On a titration station, a measuring head moves up and down in front of a fixed cover. An upright plate carries the head and one end of a cable chain, and is driven from behind. Four per machine, 1,600 a year.

Datum: the line of the head's two lower screws, on the plate's centre line.

- Head holder, on the front face: M3 screws at 22 mm either side at height 0, and one in the middle at 35 mm.
- Chain bracket, on the front face: M3 at 12 mm either side, 220 mm up; it reaches 225 mm.
- Drive, on the back: four points, 9 mm either side, at 38 and 73 mm. Nothing of them may show in front.
- The cover lies 3.25 mm behind the front face.
- At the top, the plate passes an opening 64 mm wide.
- Lifting force 30 N, 100 N if the head jams, 53 mm in front of the plate.
- Visible; splashes.

With only 3.25 mm from the front face to the cover, the plate has to be flat and thin. It is 2 mm steel, cut by laser, 62 by 240 mm, and runs 1.25 mm in front of the cover and 1 mm clear at each side of the opening.

Steel suits the two ways of fixing. M3 threads are cut straight into the sheet, four turns deep, for the holder and the chain. The four drive points stay plain, so that tapped studs can be welded to the back and leave the front unmarked. Paint follows the welding.

The head's force bends the plate between holder and drive. At 30 N that is 30 × 53 = 1,590 N mm; on the section through the upper holder screw, 39 mm³, it makes 40 MPa. A jam at 100 N gives 135 MPa, without counting the holder's own stiffness.

Corners are rounded by 2 mm. Paint keeps rust off the steel.

CAD program (CadQuery, mm):

```python
"""Lift plate: x = 0 is its front face, and z = 0 its lower edge, 10 mm below the line of the head's two lower screws.

The heights in the constants are measured from the bench, 350 mm below that line as drawn.
"""

import cadquery as cq

LIFT_PLATE_W = 62
LIFT_PLATE_Z = (340, 580)
HOLDER_SCREWS = [(0, 385), (-22, 350), (22, 350)]
CHAIN_FRONT_SCREWS = [(-12, 570), (12, 570)]


def above(spots, level):
    """Spots (across, height from the bench) in a piece whose origin lies at level."""
    return [(p, q - level) for p, q in spots]


low, high = LIFT_PLATE_Z
plate = (
    cq.Workplane("YZ")
    .center(0, (high - low) / 2)
    .rect(LIFT_PLATE_W, high - low)
    .extrude(2)
    .edges("|X")
    .fillet(2)
)
holes = (
    cq.Workplane("YZ")
    .pushPoints(above(HOLDER_SCREWS + CHAIN_FRONT_SCREWS, low))
    .circle(3 / 2)
    .extrude(2)
)

result = plate.cut(holes)
```
